We need 20 a year of the block that hangs a robot's right arm between two cheeks 54 mm apart and lets it swing sideways and roll; take the shoulder's centre as datum, x outward, y forward, z up. Inside sits a servo of 24.72 × 45.22 × 35 mm, case at y ±17.5 and z −35.1 to 10.1, its shaft forward along y with 4.9 N m and its case warm enough to need air, under a cap that meets the block at z 9 with M4 screws at (20, 11) and (−20, −11). At the rear, in a 15.5 mm bore through the cheek, an M6 axle on the y axis clamps a 15 mm spacer against the block at y −44 and a 20 mm wide bracket foot stands at y −33 (M3 at x ±5.5, z −32), while below, a bearing of 50 mm bore lies at z −67 to −60 round a horn with its face at z −67.5 and four M3 on a 14 mm circle, past which the arm's leads must run through 160° of roll, while the arm bends the block with up to 4.8 N m about the datum.

A servo, two axes and a bundle of leads share one block, so I make it a 3 mm shell with solid places only where something bears. It is PLA, printed with the cap's seam on the bed and the spigot upward, which keeps the spigot round.

The servo slides in from above with 0.2 mm of play each side. Two 11 × 22 mm windows in each side wall of the pocket bare its flanks to the hollow, and four slots on the inboard side let air in.

Flats at y ±26.5 leave 0.5 mm to each cheek. A 14 mm trunnion reaches back to y −44 and holds an M6 insert for the axle.

The 49.8 mm spigot leaves 0.1 mm for epoxy inside the bearing. Its 5.2 mm floor is screwed to the horn, and a 9 mm wide slot curves 170° round the screws for the leads.

CAD program (FreeCAD, mm):

```python
"""Right lower shoulder."""

import math
import FreeCAD as App
import Part
from FreeCAD import Vector

X, Y, Z = Vector(1, 0, 0), Vector(0, 1, 0), Vector(0, 0, 1)
BOTH = (1, -1)
ROLL_SEAM = -58
SEAM = 0.5  # each side of a turning seam
SCORE_W, SCORE_DEEP = 1, 0.6  # a seam within one print is a groove
DELTOID_ROWS = [(ROLL_SEAM + SEAM, -37, 37, -37, 37, 2), (-40, -35, 40, -37, 36, 2.1), (-20, -34, 41, -35, 34, 2.3), (0, -35, 37, -32, 32, 2.6),
                (12, -33, 33, -30, 30, 2.8), (25, -24, 24, -26, 26, 2.8), (32, -14, 14, -19, 19, 2.5), (34.5, -5, 5, -9, 9, 2.2)]
MUSCLE_ROWS = [(-56.5, 24, 36.5, -5, 5, 2.6), (-48, 22, 40.5, -13, 13, 2.8), (-36, 18, 42.5, -22, 22, 3.2), (-20, 14, 42.8, -25.5, 25.5, 3.4), (-4, 14, 39, -24, 24, 3.4), (7, 14, 33, -20, 20, 3.2)]
PLAY, MOUTH = 0.2, 0.6  # a printed pocket round what it takes, each side, and the chamfer that leads a servo in
BOND = 0.1  # epoxy between a bearing's ring and its seat, each side: a print holds no press fit
SERVO_W, SERVO_L, SERVO_H, SERVO_NOSE = 24.72, 45.22, 35, 10.11  # Feetech STS3215 and STS3250
SERVO_SOCKET = -20
SERVO_HOLE_X, SERVO_HOLE_Y = 10.25, (-8.3, -29)
HORN_D, HORN_H, HORN_PCD, HORN_PILOT, HORN_GAP = 20, 3.5, 14, 6, 0.5
LARGE_BEARING = (50, 65, 7)
HEADS = {2: 4, 3: 5.5}  # across
INSERTS = {3: 5, 4: 6, 6: 10}
CLEARANCE = {2: 2.4, 3: 3.4}


def about(size, middle=0):
    return (middle - size / 2, middle + size / 2)


def square(pitch):
    return [(a * pitch / 2, b * pitch / 2) for a in BOTH for b in BOTH]


CHEEK_Y = 27
CHEEK_R = 21
YAW_SERVO = Vector(0, SERVO_H / 2, 0)  # the root of its shaft, which points along y; its nose is up
YAW_WINDOW, YAW_VENTS = (11, (-28, -6)), ((-9, -3, 3, 9), (-27, 2))  # windows bare the yaw servo's flanks between its ends, and slots on the inboard side let air in
TRUNNION_END = -44
CAP_SEAM, OUTRIGGER_FOOT, OUTRIGGER_W = 9, -33, 20
DELTOID_BOLTS = [Vector(s * 20, s * 11, CAP_SEAM) for s in BOTH]
OUTRIGGER_BOLTS = [Vector(s * 5.5, OUTRIGGER_FOOT, -32) for s in BOTH]
DELTOID_SEAM, HUB_RELIEF = -15, (-30, 77)  # y of the long seam; floor and diameter of the recess round the rear cheek's hub
SMALL_HOLE, DELTOID_HOLE = 2.5, (Vector(24, -31, 5.5), Vector(21.5, -25, 4.5))
LEAD_IN = (Vector(-11, -17, -47), Vector(-21, -44, -34))
ROLL_SERVO = Vector(0, 0, -71)  # the root of its shaft, which points up
ROLL_RING = -67
FAR = (-100, 100)


def space(x=FAR, y=FAR, z=FAR):
    """A box over three spans, as a tool."""
    return Part.makeBox(*(max(s) - min(s) for s in (x, y, z)), Vector(min(x), min(y), min(z)))


def round_space(at, way, d, length):
    return Part.makeCylinder(d / 2, length, at, way)


def rounded(box, axis, radius):
    """Rounds the edges of a box that run along an axis."""
    return box.makeFillet(radius, [e for e in box.Edges if abs(e.tangentAt(e.FirstParameter).dot(axis)) > 0.99])


def passage(d, a, b):
    """A slanting hole from one point to another."""
    return round_space(a, b - a, d, (b - a).Length)


def curved_slot(span, radius, width, middle, sweep):
    def polar(r, turn):
        return Vector(r * math.cos(turn), r * math.sin(turn), min(span))

    def cap(turn, out):
        return polar(radius, turn) + Vector(-math.sin(turn), math.cos(turn), 0) * (out * width / 2)

    start, mid, end = (math.radians(a) for a in (middle - sweep / 2, middle, middle + sweep / 2))
    inner, outer = radius - width / 2, radius + width / 2
    arcs = [Part.Arc(polar(outer, start), polar(outer, mid), polar(outer, end)),
            Part.Arc(polar(outer, end), cap(end, 1), polar(inner, end)),
            Part.Arc(polar(inner, end), polar(inner, mid), polar(inner, start)),
            Part.Arc(polar(inner, start), cap(start, -1), polar(outer, start))]
    return Part.Face(Part.Wire([a.toShape() for a in arcs])).extrude(Z * (max(span) - min(span)))


def even(rows, count):
    """Rows at even steps, on curves that pass through the given ones and never overshoot them."""
    steps = [math.hypot(b[0] - a[0], max(abs(v - u) for u, v in zip(a[1:5], b[1:5]))) for a, b in zip(rows, rows[1:])]
    rates = [[(v - u) / h for u, v in zip(a, b)] for a, b, h in zip(rows, rows[1:], steps)]
    slopes = [rates[0], *([2 * p * q / (p + q) if p * q > 0 else 0 for p, q in zip(a, b)] for a, b in zip(rates, rates[1:])), rates[-1]]
    out = []
    for i in range(count):
        s, k = i * sum(steps) / (count - 1), 0
        while k < len(steps) - 1 and s > steps[k]:
            s, k = s - steps[k], k + 1
        t, h = s / steps[k], steps[k]
        out.append([(1 + 2 * t) * (1 - t) ** 2 * a + t * (1 - t) ** 2 * h * p + t * t * (3 - 2 * t) * b + t * t * (t - 1) * h * q
                    for a, b, p, q in zip(rows[k], rows[k + 1], slopes[k], slopes[k + 1])])
    return out


def section(z, x0, x1, y0, y1, full):
    points, count = [], 20
    for k in range(count):
        turn = (k + 7) * math.tau / count
        c, s = math.cos(turn), math.sin(turn)
        reach = (abs(c) ** full + abs(s) ** full) ** (-1 / full)
        points.append(Vector((x0 + x1 + (x1 - x0) * reach * c) / 2, (y0 + y1 + (y1 - y0) * reach * s) / 2, z))
    curve = Part.BSplineCurve()
    curve.interpolate(Points=points, PeriodicFlag=True, Parameters=[float(k) for k in range(count + 1)])
    return Part.Wire([curve.toShape()])


def skin(rows, count, wall=0):
    """A smooth solid through the rows; with a wall, the room inside it, which runs out past an open end."""
    rows = even(rows, count)
    if wall:
        near = [(rows[max(k - 1, 0)], rows[min(k + 1, count - 1)]) for k in range(count)]
        rows = [[r[0], *(r[i] + wall * math.hypot(1, (b[i] - a[i]) / (b[0] - a[0])) * (1 if i % 2 else -1) for i in range(1, 5)), r[5]] for r, (a, b) in zip(rows, near)]
        rows[0][0] -= 1
        rows[-1][0] += 1
        rows = [r for r in rows if min(r[2] - r[1], r[4] - r[3]) > 5 * wall]
    return Part.makeLoft([section(*r) for r in rows], True, False, False, 8)


def hollow(part, room, *kept):
    """Takes the room out, but for the ribs, bulkheads and bosses that are kept."""
    for rib in kept:
        room = room.cut(rib)
    for piece in room.Solids:
        part = part.cut(piece)
    return part


def screw_hole(d, at, way, grip, sunk=0):
    """Counterbore and clearance hole."""
    tools = [round_space(at, way, CLEARANCE[d], grip)]
    if sunk:
        tools.append(round_space(at, way * -1, HEADS[d] + 0.7, sunk))
    return tools


def threaded_seat(d, at, way):
    """The seat of a threaded insert."""
    return round_space(at, way, d + 1, INSERTS[d] + 1.5)


def servo_pocket():
    """A sliding fit, in which the case finds the line of its bearing before screws draw it onto one face, and the chamfer round its mouth."""
    x = about(SERVO_W + 2 * PLAY)
    y = (YAW_SERVO.y - SERVO_H - 2 * PLAY, YAW_SERVO.y)
    z = (SERVO_NOSE - SERVO_L - PLAY, SERVO_NOSE + PLAY)
    rims = []
    for run, out in ((-2 * MOUTH, -MOUTH), (2 * MOUTH, 3 * MOUTH)):
        corners = [Vector(x[0] - out, y[0] - out, CAP_SEAM + run), Vector(x[1] + out, y[0] - out, CAP_SEAM + run),
                   Vector(x[1] + out, y[1] + out, CAP_SEAM + run), Vector(x[0] - out, y[1] + out, CAP_SEAM + run)]
        rims.append(Part.makePolygon(corners + corners[:1]))
    return [space(x, y, z), Part.makeLoft(rims, True, True)]


def horn_slot():
    """Room for the yaw servo's horn, open at the top."""
    r, top = (HORN_D + 1) / 2, CAP_SEAM + 1
    left, right = Vector(-r, 0, 0), Vector(r, 0, 0)
    outline = [Part.Arc(left, Vector(0, 0, -r), right), Part.LineSegment(right, Vector(r, 0, top)),
               Part.LineSegment(Vector(r, 0, top), Vector(-r, 0, top)), Part.LineSegment(Vector(-r, 0, top), left)]
    return Part.Face(Part.Wire([c.toShape() for c in outline])).extrude(Y * 30)


def spigot(end, way, d, length):
    """A round boss with a chamfered end."""
    boss = round_space(end, way, d, length)
    return boss.makeChamfer(0.5, [e for e in boss.Edges if (e.CenterOfMass - end).Length < 0.01])


def cheek_flat(s):
    flat = CHEEK_Y - SEAM
    y = min(s * flat, s * 50)
    outline = [(-50, 50), (28, 50), (28, 0), (CHEEK_R, -CHEEK_R - 1.5), (-16, -CHEEK_R - 1.5), (-50, -39.5)]
    corners = [Vector(x, y, z) for x, z in outline]
    tool = Part.Face(Part.makePolygon(corners + corners[:1])).extrude(Y * (50 - flat))
    middle = Vector(CHEEK_R, s * (flat + 50) / 2, -CHEEK_R - 1.5)
    return tool.makeFillet(18, [e for e in tool.Edges if (e.CenterOfMass - middle).Length < 0.01])


def make_right_lower_shoulder():
    r, ring = LARGE_BEARING[0] / 2 - BOND, ROLL_RING + LARGE_BEARING[2]
    horn = ROLL_SERVO.z + HORN_H
    back = Vector(0, -1, 0)
    down = Vector(0, 0, -1)

    forms = skin(DELTOID_ROWS, 16), skin(MUSCLE_ROWS, 10)
    under = [form.translated(Vector(-SCORE_DEEP, 0, -SCORE_DEEP / 2)) for form in forms]
    part = forms[0].common(space(z=(-100, CAP_SEAM))).fuse(forms[1])
    part = hollow(part, space((4, 50), about(SCORE_W, DELTOID_SEAM), (-44, CAP_SEAM + 3)), *under)
    part = hollow(part, round_space(Y * HUB_RELIEF[0], back, HUB_RELIEF[1], 20), space(about(OUTRIGGER_W + 5), z=(-50, -CHEEK_R)))
    part = hollow(part, skin(DELTOID_ROWS, 16, 3), space(about(30), z=(-38, 50)), space(z=(-70, -53)), space(z=(20, 50)),
                  *[space(y=(s * 23.5, s * 50), z=(-38, 50)) for s in BOTH],
                  round_space(back * CHEEK_Y, back, HUB_RELIEF[1] + 5, 20), *[round_space(Vector(b.x, b.y, -4), Z, 12, 40) for b in DELTOID_BOLTS])
    for s in BOTH:  # flats for the two cheeks
        part = part.cut(cheek_flat(s))
    part = part.cut(space(about(OUTRIGGER_W + 2 * PLAY), (-50, OUTRIGGER_FOOT), (-37 - PLAY, 0)))

    part = part.fuse(spigot(Vector(0, TRUNNION_END, 0), Y, 14, -20 - TRUNNION_END))
    part = part.fuse(round_space(Vector(0, 0, ring), Z, 2 * (r + 2), -55 - ring))
    part = part.fuse(spigot(Vector(0, 0, horn), Z, 2 * r, -54 - horn))

    case_y = YAW_SERVO.y + 2.5
    cuts = [
        round_space(Vector(0, 0, horn + 5.2), Z, 2 * r - 6, -50 - horn - 5.2),
        curved_slot((-70, -55), 17, 9, 90, 170),
        *servo_pocket(),
        rounded(space(about(2 * SERVO_HOLE_X + 5), (case_y, 30), about(5.4, SERVO_HOLE_Y[0])), Y, 2),  # the heads of its upper screws
        *[rounded(space(about(32), about(YAW_WINDOW[0], s * (YAW_WINDOW[0] + 4) / 2), YAW_WINDOW[1]), X, 3) for s in BOTH],
        *[rounded(space((-45, -28), about(3, y), YAW_VENTS[1]), X, 1.4) for y in YAW_VENTS[0]],
        horn_slot(),
        space(about(23), (-24.7, -10), (-39, SERVO_SOCKET)),  # leads of the yaw servo
        space(about(23), (YAW_SERVO.y - SERVO_H - 25, YAW_SERVO.y - SERVO_H), about(9, SERVO_SOCKET)),
        space(about(19), (-12, 13), (-39, -30)),  # a driver reaches the roll horn
        passage(11, *LEAD_IN),
        round_space(Vector(0, 0, horn), Z, HORN_PILOT + PLAY, 2),
    ]
    # Mates with the servo's disc horn: four screws round its pilot.
    for x, y in square(HORN_PCD / math.sqrt(2)):
        cuts += screw_hole(3, Vector(x, y, ROLL_SERVO.z + 8 + HORN_GAP), down, 8 + HORN_GAP - HORN_H, 12)
    cuts.append(threaded_seat(6, Vector(0, TRUNNION_END, 0), Y))
    cuts += [threaded_seat(4, at, down) for at in DELTOID_BOLTS]
    cuts += [threaded_seat(3, at, Y) for at in OUTRIGGER_BOLTS]
    for z, sunk in zip(SERVO_HOLE_Y, (0, 20)):
        for s in BOTH:
            cuts += screw_hole(2, Vector(s * SERVO_HOLE_X, case_y, z), back, 2.5, sunk)
    cuts.append(passage(SMALL_HOLE, *DELTOID_HOLE))
    for tool in cuts:
        part = part.cut(tool)

    merged = part.removeSplitter()
    if merged.Volume < 0:
        merged.reverse()
    return merged if merged.Solids and merged.isValid() else part


result = make_right_lower_shoulder()
Part.show(result)
```
